A customer with only a cross-head screwdriver must fix a small gearbox to a flat chassis, and this part does it; 100,000 a year. The gearbox is 12 mm wide, 10 mm high and 9 mm long. It is an open stack of three brass plates, 0.8 mm thick, starting 0, 5.1 and 8.2 mm behind its front face, with corners of 0.8 mm radius. The middle plate lacks one corner, 4.5 × 4.5 mm, on the side away from the chassis. Behind the stack comes the motor, 12 mm wide over its round sides and 10 mm high over its flats. The chassis has two M2 clearance holes 18 mm apart, astride the gearbox, with countersunk screws from below into ISO 4032 nuts. A wheel turns in front: nothing may come more than 2.5 mm ahead of the front face, and up to 2 mm behind that face all must stay within 10.5 mm of the gearbox's axis. The drive reacts with up to 0.216 N m when the wheel is blocked, and carries 2.5 N at the wheel, 7 mm ahead of the front face.

Loads are small: each screw gets 216 / 18 = 12 N from the torque and about 2.5 × 16 / (2 × 2.8) = 7 N from the weight, which pries over the gearbox's rear edge. So this is a saddle in ABS with 1.5 mm walls, injection moulded and opening away from the chassis.

Its channel is 10.2 mm deep with a 0.4 mm rib over the middle plate, so the ears stand 0.2 mm off the chassis until the screws draw them down and clamp the gearbox. Corner pockets 9.2 mm long take the plates, and the channel's rounder corners remain as lips that hook the front and rear ones. Two nibs grip the middle plate's edges, so the saddle stays on before it is screwed. They are undercuts of 0.2 mm, so the part is stripped off its core once the cavity has opened; the walls spring out over the core at about 0.6 % strain, which ABS stands.

Each ear is 3.8 mm thick with a 2.2 mm hole and a pocket 1.7 mm deep for the nut. Four crush ribs hold the nut in, and a slit lets the ear spring open for it. The ears start 2.3 mm or more behind the front face, clear of the wheel.

The part in build123d (millimetres):

```python
"""Bracket. x counts from the chassis up, z from the bracket's rear end toward the wheel; the gearbox's front face
lies at z = 9.8 to 10. The mould opens along x; walls and ears have draft."""

from math import cos, radians, sin, tan
from build123d import *

UP = (Align.CENTER, Align.CENTER, Align.MIN)
DRAFT = 1
PLATE_T = 0.8
FRONT_BAY = 4.3
REAR_BAY = 2.3
MIDDLE_H = PLATE_T + FRONT_BAY
REAR_H = MIDDLE_H + PLATE_T + REAR_BAY
GEARBOX_L = REAR_H + PLATE_T
CHANNEL_W = 12
CHANNEL_DEPTH = 10.2
CHANNEL_R = 2.7
CORNER_POCKET_R = 0.5  # takes the plates' corners; the round channel is left as a lip at each end
CORNER_POCKET_Z = 0.8
CORNER_POCKET_L = GEARBOX_L + 0.2
BRACKET_WALL = 1.5
BRACKET_R = 1.6
BRACKET_L = 11
BRACKET_SPAN = 26
EAR_W = 7.5
EAR_R = 3.2
EAR_T = 3.8
M2 = 2
EAR_PITCH = 18  # chassis holes for M2
EAR_HOLE = 2.2
EAR_SLIT = 1
NUT_POCKET_AF = 4  # for an ISO 4032 M2 nut, 3.82 to 4 across flats
NUT_PITCH = EAR_PITCH + EAR_HOLE - M2  # the nuts stand out by the screws' play, which leaves 1 mm of wall behind them
NUT_POCKET_DEPTH = 1.7
NUT_RIBS_AF = 3.7  # over four crush ribs that keep the nut in; the ear's slit lets it spring open
NUT_RIB_R = 0.3
NUT_RIB_LEAD = 0.5
GRIP_RIB_Z = 4.3
GRIP_RIB_W = 2.2
GRIP_RIB_H = 0.4  # holds the ears 0.2 off the chassis until the screws draw them down
NIB_L = 2.6
NIB_H = 0.15


def polar(r, angle):
    return r * cos(radians(angle)), r * sin(radians(angle))


lean = tan(radians(DRAFT / 2))
depth, half = CHANNEL_DEPTH + BRACKET_WALL, CHANNEL_W / 2
ear = Plane.YZ.shift_origin((0, 0, EAR_W / 2))
with BuildPart() as bracket:
    with BuildSketch(Plane.YZ):
        Rectangle(CHANNEL_W + 2 * (BRACKET_WALL + CHANNEL_DEPTH * lean), BRACKET_L, align=(Align.CENTER, Align.MIN))
    extrude(amount=depth, taper=DRAFT / 2)
    fillet(bracket.faces().sort_by(Axis.X)[-1].edges().filter_by(Axis.Z), BRACKET_R)
    with BuildSketch(ear):
        RectangleRounded(BRACKET_SPAN, EAR_W, EAR_R)
    extrude(amount=EAR_T, taper=DRAFT / 2)
    with BuildSketch(Plane.XY.offset(-1)) as channel:
        mouth = half + CHANNEL_DEPTH * lean
        Polygon((0, -mouth), (CHANNEL_DEPTH, -half), (CHANNEL_DEPTH, half), (0, mouth), align=None)
        fillet(channel.vertices().group_by(Axis.X)[-1], CHANNEL_R)
    extrude(amount=BRACKET_L + 2, mode=Mode.SUBTRACT)
    # The gearbox lies in pockets in the channel's corners, whose ends hook the front and the rear plate.
    with BuildSketch(Plane.XY.offset(CORNER_POCKET_Z)) as pocket:
        Polygon((0, -mouth), (CHANNEL_DEPTH, -half), (CHANNEL_DEPTH, half), (0, mouth), align=None)
        fillet(pocket.vertices().group_by(Axis.X)[-1], CORNER_POCKET_R)
    extrude(amount=CORNER_POCKET_L, mode=Mode.SUBTRACT)
    # A rib under the saddle presses on the middle plate, and a nib on each wall grips that plate's edge until the screws are in.
    with BuildSketch(Plane.XY.offset(GRIP_RIB_Z - GRIP_RIB_W / 2)):
        with Locations((CHANNEL_DEPTH + 0.2, 0)):
            Rectangle(GRIP_RIB_H + 0.2, CHANNEL_W - 2 * CHANNEL_R, align=(Align.MAX, Align.CENTER))
        for side in (1, -1):
            Polygon((0, side * (mouth + 0.2)), (0, side * (half - NIB_H)), (NIB_L / 2, side * (half - NIB_H)), (NIB_L, side * (mouth + 0.2)), align=None)
    extrude(amount=GRIP_RIB_W)
    with BuildSketch(ear):
        with PolarLocations(EAR_PITCH / 2, 2):
            Circle(EAR_HOLE / 2)
            Rectangle(EAR_W, EAR_SLIT, align=(Align.MIN, Align.CENTER))
    extrude(amount=EAR_T, mode=Mode.SUBTRACT)
    with BuildSketch(ear.offset(EAR_T - NUT_POCKET_DEPTH)):
        with GridLocations(NUT_PITCH, 1, 2, 1):
            RegularPolygon(NUT_POCKET_AF / 2, 6, major_radius=False, rotation=30)
    extrude(amount=depth, taper=-DRAFT / 2, mode=Mode.SUBTRACT)
    with BuildPart(mode=Mode.PRIVATE) as crush_rib:
        Cylinder(NUT_RIB_R, NUT_POCKET_DEPTH, align=UP)
        chamfer(crush_rib.edges().group_by(Axis.Z)[-1], NUT_RIB_LEAD, NUT_RIB_R - 0.05, reference=crush_rib.faces().filter_by(GeomType.CYLINDER)[0])
    with Locations(ear.offset(EAR_T - NUT_POCKET_DEPTH)):
        with GridLocations(NUT_PITCH, 1, 2, 1):
            with Locations(*[polar(NUT_RIBS_AF / 2 + NUT_RIB_R, angle) for angle in (60, 120, 240, 300)]):
                add(crush_rib.part)

result = bracket.part
```
